Body of an air-lifted, spring-shut needle valve for paste. Six stand side by side at 48 mm pitch on a fast head: 360 a year, and weight counts.

From the needle's axis and the body's underside:
- A 22 mm piston, 10 mm long, rests 85 mm up and lifts 1.5 mm. Air at 0.4 to 0.6 MPa lifts it from below, through an M5 fitting on top.
- The 3 mm needle runs down through a rod seal, 8 x 4 mm, with a 1 mm backup ring.
- A cap with an M24 x 1 thread, 7 mm long, closes the top, 110 mm up, over the spring.
- Below, a paste block has a pilot 11 x 2 mm and two M3 screws 17 mm apart.
- The plate behind, 28 mm back, has two 4 mm dowels standing out 6 mm, a round one 15 mm up and a diamond one 66 mm up, which takes up error in the holes' distance, and two M4 threads 28 mm apart, 45 mm up.
- On top, a clip has two M3 screws 28 mm apart, 11 mm forward.

Six bodies ride on the head, so I mill them from 6061 flat bar. One weighs about 0.42 kg; steel would add 0.8 kg each. Hard anodising protects it, with threads and seats plugged.

The block is 36 x 44 x 110 mm, which leaves 12 mm between neighbours and 6 mm of wall beside the M24 thread.

Cylinder, seal pocket and needle way lie on one axis, so the needle doesn't bind. The cylinder's floor is 80 mm up, 5 mm below the piston. A cone below the thread leads the piston's O-ring in.

Air comes down a drilling 20 mm behind the axis, then through a cross hole 82.5 mm up, just under the piston. The cross hole's outer end is threaded for a plug.

A 1.5 mm hole vents the spring's room. A 2 mm hole 12 mm up lets paste weep out if a seal fails, before it reaches the cylinder.

The dowel holes are reamed 7 mm deep, so a cleaned valve returns to its place. The pilot bore centres the paste block on the needle.

The part in CadQuery (millimetres):

```python
"""Valve body."""

import math
import cadquery as cq

SIDES = (-1, 1)
PITCH = {3: 0.5, 4: 0.7, 5: 0.8, 6: 1, 8: 1.25, 12: 1.75, 16: 2}
CORE = {3: 2.5, 4: 3.3, 5: 4.2, 6: 5, 8: 6.8, 12: 10.2, 16: 14}
CLEAR = {3: 3.4, 4: 4.5, 5: 5.5, 6: 6.6, 8: 9, 12: 13.5}
REAM_STOCK = 0.2
VALVE_DOWEL = (4, 16)
HEAD_T = 10
VALVE_W, VALVE_FRONT, VALVE_BACK, VALVE_H = 36, -16, 28, 110
VALVE_SCREWS = [(s * 14, 45) for s in SIDES]
VALVE_DOWELS, FLUID_PILOT = [(0, z) for z in (15, 66)], (11, 2)
CYLINDER_D, CYLINDER_Z, CAP_THREAD, PORT_Y = 22, 80, 24, 20
SEAL_D = 8
SEAL_L = 4
GUIDE_D = 6.6
BACKUP_T = 1
CAP_IN = 7
FLUID_SCREWS = [(s * 8.5, 0) for s in SIDES]
CLIP_SCREWS = [(s * 14, -11) for s in SIDES]


def tapped(body, points, m, depth):
    """Blind threads, drilled three pitches deeper."""
    body = body.pushPoints(points).hole(m, depth)
    return body.pushPoints(points).hole(CORE[m], depth + 3 * PITCH[m])


def reamed(body, points, d, depth):
    """Blind dowel holes, H7, drilled a little deeper."""
    body = body.pushPoints(points).hole(d, depth)
    return body.pushPoints(points).hole(d - REAM_STOCK, depth + 1.5)


AIR_DRILLING, RING_LEAD_Z = CYLINDER_Z + 2.5, VALVE_H - CAP_IN - 3

# each face's workplane looks out of the body
TOP = cq.Workplane("XY", origin=(0, 0, VALVE_H))
BOTTOM = cq.Workplane(cq.Plane(origin=(0, 0, 0), xDir=(1, 0, 0), normal=(0, 0, -1)))
FRONT = cq.Workplane("XZ", origin=(0, VALVE_FRONT, 0))
BACK = cq.Workplane(cq.Plane(origin=(0, VALVE_BACK, 0), xDir=(-1, 0, 0), normal=(0, 1, 0)))


def make_valve_body():
    ring_r = (CAP_THREAD - 1) / 2
    lead_end = RING_LEAD_Z - (ring_r - CYLINDER_D / 2) / math.tan(math.radians(30))
    seal_z = CYLINDER_Z - SEAL_L - BACKUP_T
    bore = (
        cq.Workplane("XZ")
        .polyline([
            (0, 0),
            (GUIDE_D / 2, 0),
            (GUIDE_D / 2, seal_z),
            (SEAL_D / 2, seal_z),
            (SEAL_D / 2, CYLINDER_Z),
            (CYLINDER_D / 2, CYLINDER_Z),
            (CYLINDER_D / 2, lead_end),
            (ring_r, RING_LEAD_Z),  # leads the O-ring in
            (ring_r, VALVE_H - CAP_IN - 1),
            (CAP_THREAD / 2, VALVE_H - CAP_IN - 1),  # M24 x 1
            (CAP_THREAD / 2, VALVE_H),
            (0, VALVE_H),
        ])
        .close()
        .revolve(360, (0, 0, 0), (0, 1, 0))
    )
    body = (
        cq.Workplane("XY")
        .center(0, (VALVE_FRONT + VALVE_BACK) / 2)
        .rect(VALVE_W, VALVE_BACK - VALVE_FRONT)
        .extrude(VALVE_H)
        .cut(bore)
    )

    body = (
        body.copyWorkplane(TOP)
        .pushPoints([(0, PORT_Y)]).hole(5, 6)  # air comes down here and goes across under the piston
        .pushPoints([(0, PORT_Y)]).hole(CORE[5], VALVE_H - CYLINDER_Z)
    )
    body = (
        body.copyWorkplane(BACK)
        .pushPoints([(0, AIR_DRILLING)]).hole(4, 5.5)
        .pushPoints([(0, AIR_DRILLING)]).hole(CORE[4], VALVE_BACK - 7)
    )
    body = (
        body.copyWorkplane(FRONT)
        .pushPoints([(0, RING_LEAD_Z + 1)]).hole(1.5, -VALVE_FRONT - 10)  # vents the spring's room
        .pushPoints([(0, 12)]).hole(2, -VALVE_FRONT - 1)  # weeps if a seal fails
        .pushPoints(VALVE_SCREWS).hole(CLEAR[4])
    )
    body = reamed(body.copyWorkplane(BACK), VALVE_DOWELS, VALVE_DOWEL[0], VALVE_DOWEL[1] - HEAD_T + 1)
    body = (
        body.copyWorkplane(BOTTOM)
        .pushPoints([(0, 0)]).hole(FLUID_PILOT[0], FLUID_PILOT[1] + 0.1)  # H7; centres the fluid block on the needle
    )
    body = tapped(body, FLUID_SCREWS, 3, 7)
    return tapped(body.copyWorkplane(TOP), CLIP_SCREWS, 3, 7)


result = make_valve_body()
```
